A 10.8 kg battery slides onto a shelf from the robot's left, and lips hold its other three sides. Please design what closes the left side.

From the battery's centre, on the shelf's top: the battery's side is 90 mm to the left and 210 mm long. The shelf ends at 122 mm. It has three M4 threads at 113 mm, one in the middle and one 55 mm to each side. A self-adhesive foam pad, 120 × 30 × 8 mm, goes between, and should be squeezed by about 30 per cent whatever the battery's tolerance. The battery's plug starts 118 mm above the shelf and must stay free. The battery is 234 mm high, and a second shelf lies 6 mm above it.

Vans brake and robots bump: take 2 g sideways. One per robot, 100 a year, removed only to change the battery.

This is a stop that must also adjust, so I make it an angle with slotted feet: 3 mm sheet in 5052-H32, laser-cut and folded once.

The upright's face stands 95.6 mm from the centre. That leaves 5.6 mm for the 8 mm pad, the 30 per cent squeeze asked. Three slots, 8 mm long for M4 screws, let the fitter push it up to a larger or smaller battery and then tighten.

It is 140 mm wide, to back the whole pad, and 42 mm high, far below the plug. At 2 g the battery pushes with 212 N. Its centre of mass is about 117 mm up, well above the keeper, so it tips to the left by some 2°, until its right top edge meets the upper shelf. It then leans on the pad's top edge, at most 41 mm up. That bends the fold with 8.7 N m: 8,700 / (140 × 3²/6) = 41 MPa, so the sheet springs back after a hard stop.

The part in build123d (millimetres):

```python
"""Battery keeper."""

from build123d import *

CLEAR = {3: 3.4, 4: 4.5, 5: 5.5, 6: 6.6, 8: 9}
SHELF_W = 244
BATTERY = (180, 210, 234)
PAD, PAD_SQUEEZE = (8, 120, 30), 0.3
KEEPER_T, KEEPER_R, KEEPER_W, KEEPER_H, KEEPER_SLOT = 3, 3, 140, 42, 8  # its slots set the pad's squeeze
KEEPER_X = -BATTERY[0] / 2 - PAD[0] * (1 - PAD_SQUEEZE)
KEEPER_SCREWS = [(-113, y) for y in (55, 0, -55)]
CUT = Mode.SUBTRACT


def folded(plane, midline, thickness, radius):
    """The section of a bent sheet."""
    with BuildSketch(plane) as section:
        with BuildLine():
            FilletPolyline(*midline, radius=radius + thickness / 2)
        trace(line_width=thickness)
    return section.sketch


KEEPER_LINE = [(-SHELF_W / 2, KEEPER_T / 2), (KEEPER_X - KEEPER_T / 2, KEEPER_T / 2), (KEEPER_X - KEEPER_T / 2, KEEPER_H)]


def keeper_slots():
    with BuildSketch() as slots, Locations(*KEEPER_SCREWS):
        SlotOverall(KEEPER_SLOT, CLEAR[4])
    return slots.sketch


slots = keeper_slots()
with BuildPart() as keeper:
    extrude(folded(Plane.XZ, KEEPER_LINE, KEEPER_T, KEEPER_R), KEEPER_W / 2, both=True)
    extrude(slots, KEEPER_T, mode=CUT)

result = keeper.part
```
